This is the pressure body of a double-acting air cylinder, within 40 mm square; 10,000 are needed a year. Depths run from the front face. A collar 21.92 mm across rests on a step at 5.1 mm and continues 19.92 mm across to 8.4 mm, its O-ring gland ending at 7.9 mm; a circlip for a 22 mm seat holds it, in a groove 23 mm across and 1.15 mm wide starting at 2 mm. A 20 mm piston seal travels behind, never past 73.1 mm, and the piston stops on a floor at 75.5 mm. One face has M5 x 0.8 ports on its centre line at 8 and 74 mm. Round 4 mm switches with a 2.8 mm ridge must slide along the outside. The machine fixes it on a 25.5 mm square, by M5 screws right through or M6 x 1 threads at either end. Proof pressure is 1.5 MPa; stops reach 1.3 kN at most.

The switch rails and the through holes run the full length, so the body is a 36 mm square extrusion in 6063-T6, sawn to 79.5 mm. Two grooves on each face, 4.2 mm inside with a 3.1 mm mouth, hold a switch by its round back and leave 2.3 mm of metal at the circlip groove.

The bore is blind, which saves a rear joint. Its floor is 4 mm thick, or 2.8 mm under the rear recess; at proof pressure that is 0.75 x 1.5 x (10/2.8)² = 14 MPa. The stop blows on it need a life test.

Each port ends in a pocket, and a 1.6 mm airway goes on from there, set 1.25 mm rearward at the front and 0.65 mm at the rear to clear the seals. The front one opens into a 20.8 mm relief with sloping sides, so the piston seal crosses no sharp edge at assembly. Counterbores 7 mm deep at both ends take screw heads, with the M6 threads below. Honing and hard anodising finish the bore for the sliding seal.

The part in CadQuery (millimetres):

```python
"""Body."""

import cadquery as cq

BORE, STROKE = 20, 50
SQUARE, CORNER_D, BODY_L = 36, 47, 79.5
GROOVE_D, GROOVE_PITCH, GROOVE_SUNK, GROOVE_MOUTH = 4.2, 11, 3.1, 3.1  # rail for 4 mm round switches
GROOVE_OUT, SECTION_R = SQUARE / 2 - GROOVE_SUNK, 0.4
HOLE_PITCH, HOLE_D = 25.5, 5.4  # passes an M5 screw
MOUNT_THREAD = 6
MOUNT_THREAD_L = 10
CBORE_D, CBORE_DEPTH, CBORE_EDGE, THREAD_EDGE = 9, 7, 0.2, 0.3
SEAT_D, SEAT_DEPTH, MOUTH_EDGE = 22, 5.1, 0.4
CLIP_GROOVE_D, CLIP_GROOVE_AT, CLIP_GROOVE_W = 23, 2, 1.15  # for a JIS B 2804 circlip of 22
LEAD_IN, LEAD_IN_L = 0.4, 0.9  # eases the seals into the bore
COLLAR_END, PISTON_L = 10, 15.5  # the piston's length is over its bumpers
FLOOR = COLLAR_END + STROKE + PISTON_L
RECESS_D, RECESS_DEPTH, RECESS_R, RECESS_EDGE = 19.5, 1.2, 0.5, 0.2
PORT_THREAD, PORT_PITCH = 5, 0.8  # M5 x 0.8 air ports
PORT_THREAD_L, PORT_DEPTH, PORT_CORE = 5.2, 6.5, PORT_THREAD - PORT_PITCH
PORTS = (8, BODY_L - 5.5)
AIRWAY_D, AIRWAY_OFFSETS = 1.6, (1.25, 0.65)  # from each port into the bore, clear of the seals
PORT_RELIEF_D, PORT_RELIEF_AT, PORT_RELIEF_L, PORT_RELIEF_RAMP = BORE + 0.8, 8.6, 1.5, 0.7  # the front airway opens into a relief wider than the piston seal, with 30 degree ramps
RUN_OUT_D, RUN_OUT_W = BORE + 0.4, 1.1  # the hone's run-out at the floor, beyond the piston's last land
SMALL_EDGE = 0.2


def half_section(points):
    """The face that is revolved about z, from (diameter, z) corners."""
    return cq.Workplane("XZ").polyline([(d / 2, z) for d, z in points]).close()


def groove(d, root, z, width):
    """Corners of a square groove from z upward, in a cylinder of diameter d."""
    return [(d, z), (root, z), (root, z + width), (d, z + width)]


PORT_RELIEF = [(BORE, PORT_RELIEF_RAMP - PORT_RELIEF_AT), (PORT_RELIEF_D, -PORT_RELIEF_AT),
               (PORT_RELIEF_D, -PORT_RELIEF_AT - PORT_RELIEF_L), (BORE, -PORT_RELIEF_AT - PORT_RELIEF_L - PORT_RELIEF_RAMP)]

# the extruded section
body = (
    cq.Workplane("XY").rect(SQUARE, SQUARE).extrude(-BODY_L)
    .intersect(cq.Workplane("XY").circle(CORNER_D / 2).extrude(-BODY_L))
)
rails = (
    cq.Workplane("XY", origin=(GROOVE_OUT, 0, 0))
    .rarray(1, GROOVE_PITCH, 1, 2).circle(GROOVE_D / 2).extrude(-BODY_L)
    .union(
        cq.Workplane("XY", origin=(GROOVE_OUT + SQUARE / 8, 0, 0))
        .rarray(1, GROOVE_PITCH, 1, 2).rect(SQUARE / 4, GROOVE_MOUTH).extrude(-BODY_L)
    )
)
for angle in (0, 90, 180, 270):
    body = body.cut(rails.rotate((0, 0, 0), (0, 0, 1), angle))
body = body.edges("|Z").fillet(SECTION_R)

front = cq.Workplane("XY")
rear = cq.Workplane(cq.Plane((0, 0, -BODY_L), (1, 0, 0), (0, 0, -1)))
body = body.copyWorkplane(front).rarray(HOLE_PITCH, HOLE_PITCH, 2, 2).hole(HOLE_D)

# collar seat, circlip groove and bore
body = body.cut(half_section([
    (0, 0), (SEAT_D + 2 * MOUTH_EDGE, 0), (SEAT_D, -MOUTH_EDGE), *groove(SEAT_D, CLIP_GROOVE_D, -CLIP_GROOVE_AT, -CLIP_GROOVE_W),
    (SEAT_D, -SEAT_DEPTH), (BORE + 2 * LEAD_IN, -SEAT_DEPTH), (BORE, -SEAT_DEPTH - LEAD_IN_L),
    *PORT_RELIEF, *groove(BORE, RUN_OUT_D, RUN_OUT_W - FLOOR, -RUN_OUT_W)[:-1], (0, -FLOOR),
]).revolve(360, (0, 0, 0), (0, 1, 0)))

for end in (front, rear):
    body = (
        body.copyWorkplane(end).rarray(HOLE_PITCH, HOLE_PITCH, 2, 2)
        .cboreHole(MOUNT_THREAD, CBORE_D, CBORE_DEPTH, CBORE_DEPTH + MOUNT_THREAD_L)
        .copyWorkplane(end).rarray(HOLE_PITCH, HOLE_PITCH, 2, 2)
        .cskHole(CBORE_D, CBORE_D + 2 * CBORE_EDGE, 90, 1)
        .copyWorkplane(end.workplane(offset=-CBORE_DEPTH)).rarray(HOLE_PITCH, HOLE_PITCH, 2, 2)
        .cskHole(MOUNT_THREAD, MOUNT_THREAD + 2 * THREAD_EDGE, 90, 1)
    )

body = body.copyWorkplane(rear).hole(RECESS_D, RECESS_DEPTH)
body = body.edges(cq.selectors.NearestToPointSelector((0, 0, -BODY_L))).chamfer(RECESS_EDGE)
body = body.edges(cq.selectors.NearestToPointSelector((0, 0, RECESS_DEPTH - BODY_L))).fillet(RECESS_R)

for at, offset in zip(PORTS, AIRWAY_OFFSETS):
    port = cq.Workplane(cq.Plane((-SQUARE / 2, 0, -at), (0, 1, 0), (-1, 0, 0)))
    body = (
        body.copyWorkplane(port).cboreHole(PORT_CORE, PORT_THREAD, PORT_THREAD_L, PORT_DEPTH)
        .copyWorkplane(port).cskHole(PORT_THREAD, PORT_THREAD + 2 * SMALL_EDGE, 90, 1)
        .copyWorkplane(port).pushPoints([(0, offset)]).hole(AIRWAY_D, (SQUARE - BORE) / 2 + 1)
    )

result = body
```
